A sweeping brush on a floor robot has its own gear case. Please design the lid that shuts this case and carries the motor. One shape should serve both sides of the robot: 200,000 a year.

Datum: brush axis and the joint face; x toward the motor, z into the case.
- Case: inner radius 16.9 round the brush axis, 15.9 round x 18.4, 11.6 round x 36.3; walls 1.6.
- Case bosses, pilot 1.7: x 26.5, y ±17.3.
- Chassis screws, 2.9 mm, pass through at x 10.4, y ±19.4.
- Brush shaft, acetal: journal 3.6 across, shoulder at z 1.15.
- Steel gear pin, 2 mm: x 18.4, starting at z -1. Its gear starts at z 1.2.
- Motor outside the case: x 36.3, boss 6.4 x 1.5, M2.5 threads at y ±8.5, 45 g.

Peak brush torque is 0.12 N·m, through a 32 mm gear and a 5 mm pinion; the pinion is one piece with a 30 mm wheel that the motor drives. The case is greased.

The lid is a bearing as well as a cover, so I mould it in PA6, in which the acetal journal runs well. A plate 1.6 mm thick follows the case's flange. Everything is symmetrical about the line from brush to motor, so one tool makes both sides' lids.

A plain 1.6 mm hole would be a short bearing. A raised ring on the inside makes the 3.75 mm journal bore 2.6 mm long and ends 0.15 mm short of the shaft's shoulder. A second ring deepens the pin's blind hole to about 2 mm. At peak the meshes load the pin with 7.5 + 1.25 = 8.8 N. The hole's lead-in and the pin's own chamfer leave about 1.5 mm to bear. Even if all of the load fell on this end, the pressure would be about 3 MPa, which PA6 bears easily.

Low ridges at both ends, 1.2 mm high, enter the case with 0.1 mm of play. They set the gear centres before the screws are tightened. The motor's boss drops into a 6.6 mm hole. All features draw straight, so two plates and an edge gate are enough.

The model, in OpenSCAD:

```openscad
// Side lid. The brush's axis is at x = y = 0, but the joint face lies at z = 51.4; x runs to the motor and z into the case.

$fn = 180;

THIN = 1.6;  // gear cases
CLEAR = 3.2;
SMALL_CLEAR = 2.5;
SMALL_BOSS = 5;
PIN = 2;  // gear pins
SLIP = 0.05;  // play of a gear pin that lies trapped between case and lid
GEAR_PLAY = 0.15;
MESH = 0.1;  // gear centres are short by this, since the load pushes the wheels apart by their play
LEAD_IN = 0.3;  // chamfer of the holes that pins and gears must find
SIDES = [1, -1];  // the two sides of the line from brush to motor
SIDE_MODULE = 0.5;
SIDE_TEETH = [12, 60, 10, 64];
SIDE_IDLER = SIDE_MODULE * (SIDE_TEETH[2] + SIDE_TEETH[3]) / 2 - MESH;
SIDE_MOTOR = SIDE_IDLER + SIDE_MODULE * (SIDE_TEETH[0] + SIDE_TEETH[1]) / 2 - MESH;
SIDE_LUG = [10.4, 19.4];
SIDE_SCREW = [26.5, 17.3];
SIDE_PIN_Z = 50.4;
SIDE_SEAM = 51.4;

eps = 0.01;

side_ears = [for (way = SIDES) [SIDE_LUG[0], way * SIDE_LUG[1]]];
// Two screws shut the gear case before it goes into the chassis.
side_screws = [for (way = SIDES) [SIDE_SCREW[0], way * SIDE_SCREW[1]]];

module rect(x0, y0, x1, y1) {
    translate([x0, y0]) square([x1 - x0, y1 - y0]);
}

module disc(radius, centres = [[0, 0]]) {
    for (p = centres) translate(p) circle(radius);
}

module pad(z0, z1) {
    translate([0, 0, z0]) linear_extrude(height = z1 - z0) children();
}

module holes(points, diameter, z0, z1) {
    pad(z0, z1) disc(diameter / 2, points);
}

// A chamfer at the mouth of holes that run down from there.
module lead_in(points, diameter, mouth) {
    depth = LEAD_IN + 0.1;
    for (p = points)
        translate([p[0], p[1], mouth - depth])
            cylinder(h = depth + eps, r1 = diameter / 2 + LEAD_IN - depth, r2 = diameter / 2 + LEAD_IN + eps);
}

// The hollow of a side brush's gear case, round its two wheels and the motor's screws.
module side_room(gap = 0) {
    disc(16.9 + gap);
    disc(15.9 + gap, [[SIDE_IDLER, 0]]);
    hull() disc(11.6 + gap, [[SIDE_IDLER + 6, 0], [SIDE_MOTOR, 0]]);
}

module side_plan() {
    side_room(THIN);
    hull() disc(3.3, side_ears);
    disc(SMALL_BOSS / 2 + 0.4, side_screws);
}

module side_rim() {
    intersection() {
        difference() {
            side_room(-0.1);
            side_room(-1.1);
        }
        union() {
            rect(-20, -20, -6, 20);
            rect(SIDE_MOTOR + 6, -20, 60, 20);
        }
    }
}

difference() {
    union() {
        pad(SIDE_SEAM - THIN, SIDE_SEAM) side_plan();
        pad(SIDE_SEAM - eps, SIDE_SEAM + 1.2) side_rim();
        pad(SIDE_SEAM - eps, SIDE_SEAM + 1) {
            disc(3);
            disc(2.6, [[SIDE_IDLER, 0]]);
        }
    }
    holes([[0, 0]], 3.6 + GEAR_PLAY, SIDE_SEAM - THIN - eps, SIDE_SEAM + 2);
    holes([[SIDE_IDLER, 0]], PIN + SLIP, SIDE_PIN_Z - SLIP, SIDE_SEAM + 2);
    lead_in([[SIDE_IDLER, 0]], PIN + SLIP, SIDE_SEAM + 1);
    holes(side_screws, SMALL_CLEAR, 0, SIDE_SEAM + eps);
    holes([[SIDE_MOTOR, 0]], 6.6, 0, SIDE_SEAM + eps);
    holes([for (way = SIDES) [SIDE_MOTOR, way * 8.5]], 2.8, 0, SIDE_SEAM + eps);
    holes(side_ears, CLEAR, 0, SIDE_SEAM + eps);
}
```
